This upright rises and sinks with a wafer robot's lift carriage and supports the turning head's bearing. 300 a year.

Datum: axis and foot plane, z up.

- Carriage: flat seat with a locating ring 108.88 mm across and 2 mm high. Six M5 screws come from below on a 116.5 mm circle at 1.5, 51.5, 113.5, 209.5, 271.5 and 321.5°.
- Bearing 100 × 116 × 8 mm, z 407 to 415. Its outer ring must float endways but not creep round.
- Stop pin at 180°, z 26.5: thread M20 × 1, with a 23 mm head seated 59.3 mm from the axis. It takes a 3.9 kN sideways blow 49 mm from the axis.
- Head: a groove 115 to 125 mm across, from z 415.5 to its floor at 417, must form a dust labyrinth with your upper rim.
- Parts turning inside reach 105 mm diameter. Outside, you slide through a 126 mm hole.

Clean air, wiped with alcohol.

The room lies between 105 and 126 mm. I take 124 mm outside and 108 mm inside, which leaves 1 mm in the hole and 1.5 mm round the turning parts. It is turned from 6061-T6 and nickel plated for a hard surface that can be wiped.

The foot is bored to 109 mm for the locating ring, which takes the 3.9 kN sideways push of the stop's blow once the foot has slid through 0.06 mm of play. The blow also twists the foot with 3.9 kN × 49 mm = 191 N m, or about 550 N at each of six M5 screws. Their threads are 12 mm deep and centred in the wall, but only 1.25 mm remains on each side at the spigot.

The bearing's bore is 116 mm and starts at z 406.5, half a millimetre below the ring, so the ring floats. A groove 1.5 mm wide and 0.8 mm deep takes a 1 mm O-ring that stops creep. Three M4 ports let grease into the seat.

The rim ends at z 416.5. It is 116 to 124 mm across, so it runs in the groove with 0.5 mm all round.

CAD program (CadQuery, mm):

```python
"""Column."""

import math
import cadquery as cq

HEADING = -4  # the line of reach, from +x
REDUCER_20 = dict(out_z=19)
COLUMN_BEARING = (100, 116, 8)
PLATFORM_Z = 196
COLUMN_D, COLUMN_BORE, COLUMN_SPIGOT, COLUMN_BOLTS, COLUMN_TOP_Z = 124, 108, 109, 116.5, 612.5
BEARING_FLOAT = 0.5  # under the column bearing's outer ring: it floats, as the reducer's rollers set the turret's height
CREEP_RING_Z = 604.5
CREEP_GROOVE = (1.5, 0.8)
SEAT_PLUGS = [(62 + 120 * k, 608.5) for k in range(3)]
COLUMN_SCREW_ANGLES = (20, 70, 132, 228, 290, 340)
SHAFT_Z = PLATFORM_Z + REDUCER_20["out_z"]
SHAFT_FOOT_T = 15
STOP_ANGLE = 22.5
STOP_PIN_D = 20
STOP_PIN_L = 6.3
STOP_PIN_SINK = 1.2
STOP_HEAD_D = 23
STOP_HEAD_T = 1.5
COLUMN_BEARING_Z = 603
METRIC = {5: (5.5, 0.8, 8.5, 4)}
RIM_BREAK = 0.5
FINE_BREAK = 0.3
PILOT_H = 2


def polar(r, angle):
    return r * math.cos(math.radians(angle)), r * math.sin(math.radians(angle))


def tap(body, points, m, depth):
    """Blind threads up from z = 0, drilled three pitches deeper."""
    pitch = METRIC[m][1]
    holes = cq.Workplane("XY").pushPoints(points)
    body = body.cut(holes.circle((m - pitch) / 2).extrude(depth + 3 * pitch))
    return body.cut(holes.circle(m / 2).extrude(depth))


COLUMN_TURN = HEADING + STOP_ANGLE  # its stop lies toward -x
COLUMN_SCREWS = [polar(COLUMN_BOLTS / 2, a - COLUMN_TURN) for a in COLUMN_SCREW_ANGLES]
STOP_SEAT_R = COLUMN_D / 2 - STOP_PIN_SINK - STOP_HEAD_T
STOP_Z = SHAFT_Z + SHAFT_FOOT_T / 2

height = COLUMN_TOP_Z - PLATFORM_Z
width, depth = CREEP_GROOVE
outer_r, bore_r, spigot_r, seat_r = COLUMN_D / 2, COLUMN_BORE / 2, COLUMN_SPIGOT / 2, COLUMN_BEARING[1] / 2
relief_r = (COLUMN_BORE + 3) / 2
relief_z = COLUMN_BEARING_Z - PLATFORM_Z - 2
seat_z = COLUMN_BEARING_Z - BEARING_FLOAT - PLATFORM_Z
groove_z = CREEP_RING_Z - PLATFORM_Z

column = (
    cq.Workplane("XZ")
    .polyline([
        # outside
        (outer_r - RIM_BREAK, 0),
        (outer_r, RIM_BREAK),
        (outer_r, height - RIM_BREAK),
        (outer_r - RIM_BREAK, height),
        # bearing seat and creep ring groove
        (seat_r + 0.5, height),
        (seat_r, height - 0.5),
        (seat_r, groove_z + width / 2),
        (seat_r + depth, groove_z + width / 2),
        (seat_r + depth, groove_z - width / 2),
        (seat_r, groove_z - width / 2),
        (seat_r, seat_z),
        (relief_r, seat_z),
        (relief_r, relief_z),
        # bore and spigot
        (bore_r, relief_z),
        (bore_r, PILOT_H + 1),
        (spigot_r, PILOT_H + 1),
        (spigot_r, FINE_BREAK),
        (spigot_r + FINE_BREAK, 0),
    ])
    .close()
    .revolve(360, (0, 0), (0, 1))
)

column = tap(column, COLUMN_SCREWS, 5, 12)

for angle, z in SEAT_PLUGS:
    plug = cq.Workplane("YZ", origin=(outer_r, 0, z - PLATFORM_Z)).circle(4 / 2).extrude(-5)
    column = column.cut(plug.rotate((0, 0, 0), (0, 0, 1), angle - COLUMN_TURN))

stop = cq.Workplane("YZ", origin=(-STOP_SEAT_R, 0, STOP_Z - PLATFORM_Z))
column = column.cut(stop.circle(STOP_PIN_D / 2).extrude(2 * STOP_PIN_L))  # M20 x 1
column = column.cut(stop.circle((STOP_HEAD_D + 0.2) / 2).extrude(-STOP_PIN_L))

result = column
```
